A driverless pallet truck carries its 18 kg battery in a bay in the nose, and this part closes the bay's front and ties its two side plates together. The side plates stand 344 mm apart on a steel deck. Measured from the deck and the bay's middle, two soft pads 25 mm square press on the part's rear face, 136 mm to each side and 32 mm up. A hold-down strip lies on its top, 167 mm up, with M5 screws at the middle and 60 mm to each side. Cables in front leave 14 mm of depth. A hard stop at half g pushes the pack forward with about 90 N. The hall is dry and dusty; 200 are needed a year.

The load is small, so the hold-down screws settle the thickness. They go into the top edge: 9.53 mm plate leaves 2.3 mm of steel beside an M5 thread, and the threads are 11 mm deep. The plate is S355, laser-cut and tapped, then welded to deck and side plates, which makes it a cross tie for the frame as well.

It is 344 wide and 167 high, so the strip lies at the right height without packing. A window 240 by 93 with 20 mm corners takes out 1.6 kg. Its sides stop 120 mm from the middle, 3.5 mm short of the pads, so both pads bear on solid plate. Above it a band 44 mm high remains to carry the screws.

CAD program (build123d, mm):

```python
"""Front plate, drawn lying down: x counts from the bay's middle, y is upward and counts from the floor, 37.7 below the deck, and the rear face lies on z = 0."""

from build123d import *

Y = Vector(0, 1, 0)
Z = Vector(0, 0, 1)
HIGH = (Align.CENTER, Align.CENTER, Align.MAX)
CUT = Mode.SUBTRACT
PLATE = 9.53
BAR = 12.7
PITCH = {3: 0.5, 4: 0.7, 5: 0.8, 6: 1, 8: 1.25, 18: 1}  # coarse, but for M18 x 1
FORK_X = 248
BASE_Z = 25
DECK = BASE_Z + BAR
LEG_W = 152
MAIN_X = FORK_X - (LEG_W - BAR) / 2
BAY_X = MAIN_X - BAR / 2
BATTERY = (330, 215, 160)
MAT_T, CLAMP_PAD_T = 3, 4
BATTERY_TOP = DECK + MAT_T + BATTERY[2]
CLAMP_Z, CLAMP_SCREWS_X = BATTERY_TOP + CLAMP_PAD_T, (-60, 0, 60)


def on(point, z_dir=Z, x_dir=None):
    """A place at the point whose z axis is z_dir."""
    return (Plane(point, x_dir, z_dir) if x_dir else Plane(point, z_dir=z_dir)).location


def both_halves(half):
    return [(-x, y) for x, y in half[::-1]] + list(half)


def outline(points):
    """A polygon; a third number rounds that corner."""
    with BuildSketch() as shape:
        with BuildLine():
            Polyline(*[p[:2] for p in points], close=True)
        make_face()
        for x, y, radius in (p for p in points if len(p) == 3):
            fillet(shape.vertices().sort_by_distance((x, y, 0))[0], radius)
    face = shape.face()
    return face if face.normal_at().Z > 0 else -face


def window(x0, y0, x1, y1, radius):
    with Locations(((x0 + x1) / 2, (y0 + y1) / 2)):
        RectangleRounded(x1 - x0, y1 - y0, radius, mode=CUT)


def drilled(d, depth, places):
    with Locations(*places):
        Cylinder(d / 2, depth, align=HIGH, mode=CUT)


def tapped(d, depth, places):
    """A blind thread, with its core hole two pitches deeper."""
    drilled(d, depth, places)
    drilled(d - PITCH[d], depth + 2 * PITCH[d], places)


with BuildPart() as wall:
    with BuildSketch():
        add(outline(both_halves([(BAY_X, DECK), (BAY_X, CLAMP_Z)])))
        window(-120, DECK + 30, 120, BATTERY_TOP - 40, 20)
    extrude(amount=PLATE)
    tapped(5, 11, [on((x, CLAMP_Z, PLATE / 2), Y) for x in CLAMP_SCREWS_X])

result = wall.part
```
